This shaft lets the mast of a wall-smoothing robot roll ±3° to stand level. Measured along its axis from the middle of the rear bearing, the front bearing is at 118 mm. Both are pillow blocks with a 25 mm bore and set screws; their inner rings reach 19.8 mm rearward and 14.3 mm forward of their middles. A lever plate (138.7 to 145 mm) and a cradle plate (145 to 160.9 mm) are fixed rigidly to the shaft, each with a 30.2 mm hole. The mast loads the cradle with 2,500 N downward at 186.7 mm, and the levelling cylinder adds up to 3,000 N at the lever. 200 a year, for wet and dusty sites.

Everything heavy hangs beyond the front bearing, so that is where the shaft is worked hardest. Taking both loads in one direction, the moment is 2,500 × 0.0687 + 3,000 × 0.0238 = 243 N m. On the 25 mm journal that is 159 MPa, which S355 carries with a factor of 2.2 and still welds well.

I turn it from bar in two diameters. The journal is 24.98 mm, an easy slide into both inner rings, and 154.3 mm long. It ends about 2 mm past the rear ring. The collar is 30 mm, and its shoulder stands against the front ring, so it fixes the cradle's place along the axis. The collar runs on for 28.6 mm, through the lever and flush with the far face of the cradle plate, where both are welded round it. Both ends have 0.5 mm chamfers.

The model, in FreeCAD:

```python
"""Roll shaft.

It stands on its rear end, z = 0, which lies 22 mm behind the middle of the rear bearing; z runs forward.
The names with _Y are places along the same axis, counted from the rear face of the robot's cabinet.
"""

import FreeCAD as App
import Part
from FreeCAD import Vector

THICK = 15.88
LEAD_IN = 0.5  # chamfer on both ends
UCP205 = dict(bore=25, high=36.5, long=140, bolts=105, foot=15, hub=34.5, ring=33.7, short=14.3, far=19.8)
SEAT_PLAY = 0.02  # a turned journal in an insert's bore
ROLL_BEARING_Y = (400, 518)
CRADLE_Y = 545
ROLL_COLLAR_D, ROLL_END_Y = 30, 378
ROLL_JOURNAL_L = ROLL_BEARING_Y[1] + UCP205["short"] - ROLL_END_Y
ROLL_SHAFT_L = CRADLE_Y + THICK - ROLL_END_Y

journal = Part.makeCylinder((UCP205["bore"] - SEAT_PLAY) / 2, ROLL_JOURNAL_L)
collar = Part.makeCylinder(ROLL_COLLAR_D / 2, ROLL_SHAFT_L - ROLL_JOURNAL_L, Vector(0, 0, ROLL_JOURNAL_L))
shaft = journal.fuse(collar).removeSplitter()
ends = [e for e in shaft.Edges if min(abs(e.CenterOfMass.z), abs(e.CenterOfMass.z - ROLL_SHAFT_L)) < 0.001]
shaft = shaft.makeChamfer(LEAD_IN, ends)

result = shaft
Part.show(result)
```
